A cable hose ends in a small box that has to stand off a deck. Design what goes between them. The deck's top is the datum, and the box's flat underside lies 30 mm above it. That underside is 90 mm wide and 60 mm deep.

Two M6 screws, 76 mm apart on the middle line of the box's depth, pass down through the box and your part into threads in the deck. Somebody will snag the hose: take 100 N, pulling forward 60 mm above the deck. Nothing else touches the part. We need one a year, for dry indoor use.

Two loose spacer tubes would fill the height, but they would rock under a pull. The snagged hose gives 100 x 0.06 = 6 N m of tilt. On a block 30 mm deep the screws work with a 15 mm lever to its edge, so they share 400 N, 200 N each, which is little for M6. Tubes of 12 mm would leave a 6 mm lever and 500 N each.

So I saw 90 mm off 30 mm square bar in 6061. The bar already has the right height, and the length matches the box, so it carries the underside over its full width. Two 6.6 mm holes, 76 mm apart, go straight through. There is nothing else to machine.

The model, in CadQuery:

```python
"""Box foot. The deck's top lies at z = 255, and the block's middle at x = -210, y = -195; forward is -x, and the box's width runs along y."""

import cadquery as cq

FRAME_TOP = 245
ARM_DECK_T = 10
ARM_DECK_TOP = FRAME_TOP + ARM_DECK_T
COVER_FRONT = -180
BOX_AT, BOX_SIZE, BOX_WALL, BOX_FOOT = (-195, 315), (90, 60, 60), 14, 30  # junction box: y, z; width, height, depth
THREAD = {2: (0.4, 2.4, 4.2), 2.5: (0.45, 2.9, 5), 3: (0.5, 3.4, 6), 4: (0.7, 4.5, 8), 5: (0.8, 5.5, 9.5), 6: (1, 6.6, 11), 8: (1.25, 9, 15)}

BOX_UNDER = BOX_AT[1] - BOX_SIZE[1] / 2

x, y = COVER_FRONT - BOX_SIZE[2] / 2, BOX_AT[0]
result = (
    cq.Workplane("XY", origin=(x, y, ARM_DECK_TOP))
    .box(BOX_FOOT, BOX_SIZE[0], BOX_UNDER - ARM_DECK_TOP, centered=(True, True, False))
    .faces(">Z")
    .workplane()
    .rarray(1, BOX_SIZE[0] - BOX_WALL, 1, 2)
    .hole(THREAD[6][1])
)
```
